Each side of a laser cutter's bed is a pair of parallel steel girders, one above the other, with a guide rail on the upper one. We need the piece that ties them together, at sixteen places in each machine.

Take the top face of the lower girder as datum. The underside of the upper girder lies 225 mm above it. Both are 150 mm wide on one centre line; the flat part of the face is 126 mm wide below and 120 mm above.

The worst tie carries 7.5 kN downward and 6.7 kN along the girders, with both ends held rigidly. The girders may slip no more than 0.05 mm past each other, or the rail loses its line. The bed is painted after it has been joined, and no hot air may be trapped in a closed space during joining. We need 4,800 a year.

The 0.05 mm slip limit decides this part more than strength does. A square hollow section is stiff both along and across the bed, and comes as stock, so I saw it from S235 tube, 100 x 100 x 6, and weld it all round.

The length is 225 mm. A width of 100 leaves at least 10 mm of flat girder on each side for the weld.

With both ends fixed, the bending moment is greatest at the welds: 6.7 kN x 112.5 mm = 754 N m, or 12 MPa. The downward load adds about 3 MPa. Slip is FL³/12EI = 0.01 mm from bending, and about 0.02 mm more from shear in so short a tube.

Welding closes the tube, so one wall has a 5.5 mm vent. It sits at mid-height, where the bending moment passes through zero.

CAD program (CadQuery, mm):

```python
"""Post."""

import cadquery as cq

BED_LOW = 125
BED_TOP = 600
TOP_GIRDER, BOTTOM_GIRDER, POST = (150, 150, 10), (150, 100, 8), (100, 100, 6)
TRUSS_LOW, TRUSS_TOP = BED_LOW + BOTTOM_GIRDER[1], BED_TOP - TOP_GIRDER[1]


def tube(size, length):
    """Hot-finished hollow section along z, to EN 10210."""
    wide, high, wall = size
    outside = (
        cq.Workplane("XY")
        .rect(wide, high)
        .extrude(length)
        .edges("|Z")
        .fillet(1.5 * wall)
    )
    inside = (
        cq.Workplane("XY")
        .rect(wide - 2 * wall, high - 2 * wall)
        .extrude(length)
        .edges("|Z")
        .fillet(0.5 * wall)
    )
    return outside.cut(inside)


def vent(size, z):
    """Lets the air out of a tube that welding closes."""
    return cq.Workplane("XZ", origin=(0, size[1] / 2, z)).circle(5.5 / 2).extrude(size[2])


def make_post():
    length = TRUSS_TOP - TRUSS_LOW
    return tube(POST, length).cut(vent(POST, length / 2))


result = make_post()
```
